- One wet casing for a drone's two spray pumps, which share an inlet under the tank.
- Datum: where the pumps' common axis (x) crosses the inlet's axis (z, up).
- Above: the tank's flange at z = 27 mm, 37 × 45 mm, with an O-ring of 26 × 2 mm and four M4 screws at x = ±13, y = ±17. The casing's top also keeps a strainer in that flange, by its foot of 23 mm with a 16 mm opening.
- Each side: an impeller of 38 mm diameter, between x = 24 and 34. A cup closes the chamber at x = ±38, with an O-ring of 44 × 2 mm and four M3 bolts at y, z = ±21.
- Each impeller runs on a fixed 4 mm spindle with a thrust collar at x = ±27. The casing holds the spindle's inner end.
- Two hoses of 8 mm bore leave toward −y, at x = ±27.5, z = 12.5.
- 8 L/min a side at 1.2 bar; crop chemicals.
- 20,000 a year.

Two separate pumps would need a branched inlet and more joints. One casing with two opposed chambers has a single joint to the tank.

It carries chemicals under pressure and many exact seats, so it is injection-moulded in glass-filled polypropylene. Each chamber is 44 mm across, 3 mm wider than the impeller all round, with walls of about 3 mm. A wider recess at its mouth takes the O-ring. At 1.2 bar the cup is pushed off with about 230 N, which four M3 bolts hold easily.

The inlet's neck is 22 mm across outside over its whole height, which leaves a wall of about 3 mm. At 28.4 mm its wall would be over 6 mm, twice that of the chambers, and would sink or leave voids right under the tank's O-ring. The bore is about 16 mm, as the strainer's foot rests on its rim.

A hub on the pump axis, carried by a thin rib below it, has a blind hole at each end. These hold the spindles' noses, and the hub's ends take their thrust.

The hose barbs are moulded on, which saves a joint at each root. Their ridges and the crossing bores decide the mould: one slide for each chamber, one for the inlet, and two that part round the barbs.

The model, in build123d:

```python
"""Pump casing. Two opposed volutes on one inlet under the sump."""

import math
from build123d import *

INSIDE_R = 1.2  # where the walls of a moulding meet
X, Y, Z = Vector(1, 0, 0), Vector(0, 1, 0), Vector(0, 0, 1)
CLEAR = {3: 3.4, 4: 4.5, 5: 5.5, 6: 6.6, 8: 9}
HOSE_BORE = 8
SPIGOT = (8.8, 9.8, 14)
PUMP_DROP = 37
VOLUTE = (23, 38, 22)
PUMP_FLANGE = 27
PUMP_SCREW = 21
PUMP_OUTLET = (27.5, -45, 12.5)
SUMP_FLANGE = (37, 45, 10)
SUMP_SCREWS = (26, 34)


def seat(point, outward):
    """The place of a screw head or nut that bears at point."""
    return Plane(point, z_dir=outward).location


def spots(seats, z=None):
    """Where these seats lie, or the points in line with them at the level z."""
    return [s.position if z is None else Vector(s.position.X, s.position.Y, z) for s in seats]


def corners(w, h):
    return [(i * w / 2, j * h / 2) for i in (1, -1) for j in (1, -1)]


SIDES = (1, -1)
CUT = Mode.SUBTRACT


def outline(points, r=0):
    """A flat face through points (x, y), or (x, y, corner radius)."""
    clockwise = sum(a[0] * b[1] - a[1] * b[0] for a, b in zip(points, [*points[1:], points[0]])) < 0
    with BuildSketch(mode=Mode.PRIVATE) as sketch:
        Polygon(*[p[:2] for p in points[::-1 if clockwise else 1]], align=None)
        for p in points:
            if radius := p[2] if len(p) > 2 else r:
                fillet(sketch.vertices().sort_by_distance((*p[:2], 0))[0], radius)
    return sketch.face()


def oblong(x0, x1, y0, y1, r=0):
    return outline([(x0, y0), (x1, y0), (x1, y1), (x0, y1)], r)


def both_sides(points):
    """The whole outline from its right half."""
    return points + [(-p[0], *p[1:]) for p in reversed(points) if p[0]]


def prism(face, height, plane=Plane.XY, draft=0.0):
    """A face drawn up from the plane, or down if height is negative; it narrows by the draft."""
    solid = Solid.extrude_taper(face, Z * abs(height), draft) if draft else Solid.extrude(face, Z * abs(height))
    return Plane(plane).location * (solid.mirror(Plane.XY) if height < 0 else solid) if isinstance(plane, Location) else prism(face, height, plane.location, draft)


def pad(face, height, plane=Plane.XY, draft=0.0, mode=Mode.ADD):
    """Extrudes; a pair of heights goes both ways from a parting plane."""
    add([prism(face, h, plane, draft) for h in (height if isinstance(height, tuple) else (height,))], mode=mode)


def spun(profile, place=Pos(), angle=360):
    return place * Solid.revolve(Plane.XZ * (profile if isinstance(profile, Face) else outline(profile)), angle, Axis.Z)


def turned(profile, place=Pos(), mode=Mode.ADD):
    """Revolves a profile of (radius, z) about the place's z axis."""
    add(spun(profile, place), mode=mode)


def cone(start, along, d, length, draft=0.0):
    plane, tip = Plane(start, z_dir=along), d / 2 - length * math.tan(math.radians(draft))
    return Solid.make_cone(d / 2, tip, length, plane) if draft else Solid.make_cylinder(d / 2, length, plane)


def boss(start, along, d, length, draft=0.0, mode=Mode.ADD):
    """A round boss; a list of starts or of directions gives a pattern."""
    starts, ways = (v if isinstance(v, list) else [v] for v in (start, along))
    add([cone(p, w, d, length, draft) for p in starts for w in ways], mode=mode)


def bore(start, along, d, length, draft=0.0):
    boss(start, along, d, length, draft, CUT)


def level(z):
    return Plane.XY.offset(z)


def barbed(root=0):
    """The outside of a hose spigot, from its root to its tip."""
    d, barb, length = SPIGOT
    return [(d / 2, root), (d / 2, root + length - 3), (barb / 2, root + length - 3), (barb / 2, root + length - 2.5), (HOSE_BORE / 2 - 0.2, root + length)]


def volute_room():
    (x0, x1, r) = VOLUTE
    return [(0, 0), (8.5, 0), (9, x0), (r - 0.3, x0, INSIDE_R), (r, x1 - 1.55), (r + 2.6, x1 - 1.55), (r + 2.6, x1), (0, x1)]


SPINDLE_D = 4
SPINDLE_COLLAR = 27
INLET_TOP = PUMP_DROP - SUMP_FLANGE[2]
SUMP_SEATS = [seat((*c, INLET_TOP - 4), -Z) for c in corners(*SUMP_SCREWS)]
INLET_ROOM = [(0, 0), (7.6, 0), (8.1, INLET_TOP), (0, INLET_TOP)]


def outlet_bores():
    x, y, z = PUMP_OUTLET
    return [Pos(s * x, y, z) * Rot(X=-90) * cone((0, 0, 0), Z, 6.2, -y - 4, 0.5) for s in SIDES]


(x0, x1, r), (ox, oy, oz), f, (w, l, _) = VOLUTE, PUMP_OUTLET, PUMP_FLANGE, SUMP_FLANGE
with BuildPart() as part:
    turned([(0, 0), (11, 0), (11, INLET_TOP), (0, INLET_TOP)])  # the inlet's neck, its wall no thicker than the chambers'
    pad(oblong(-w / 2, w / 2, INLET_TOP - 4.18, INLET_TOP + 1), (l / 2, -l / 2), Plane.XZ, 0.75)
    split(bisect_by=level(INLET_TOP), keep=Keep.BOTTOM)
    bore(spots(SUMP_SEATS, INLET_TOP), -Z, CLEAR[4], 4.2)
    for s in SIDES:
        turned([(0, 0), (11.8, 0), (11.8, x0 - 3.5, INSIDE_R), (r + 3, x0 - 2.5), (r + 3, x1 - 4.9), (r + 4.4, x1 - 3.5), (r + 4.4, x1), (0, x1)], Rot(Y=90 * s))
        wedge = prism(outline([(s * x1, -30), (s * x1, 30), (s * (x1 - 3.6), 30), (s * (x1 - 4.1), 0), (s * (x1 - 3.6), -30)]), 60, level(-30))
        add(wedge & prism(outline(both_sides([(0, -f), (f, 0.5 - f, 6), (f, f - 0.5, 6), (0, f)])), s * 50, Plane.YZ))
        turned([(0, 0), (5.5, 0), (5.1, -oy - SPIGOT[2]), *barbed(-oy - SPIGOT[2]), (0, -oy)], seat((s * ox, 0, oz), -Y))
    add(outlet_bores(), mode=CUT)
    for s in SIDES:
        turned(volute_room(), Rot(Y=90 * s), CUT)
        bore([(s * x1, *c) for c in corners(2 * PUMP_SCREW, 2 * PUMP_SCREW)], X * -s, CLEAR[3], 4.2)
    turned(INLET_ROOM, mode=CUT)
    boss((0, 0, 0), [X, -X], 8, SPINDLE_COLLAR - 0.3, 0.75)  # bears the spindles' noses and their thrust
    pad(oblong(-1.4, 1.4, -10, -2.5), (x0 - 4, 4 - x0), Plane.YZ, 0.75)
    for s in SIDES:
        bore((s * (SPINDLE_COLLAR - 0.3), 0, 0), X * -s, SPINDLE_D + 0.2, SPINDLE_COLLAR - 1.5, 0.6)

result = part.part
```
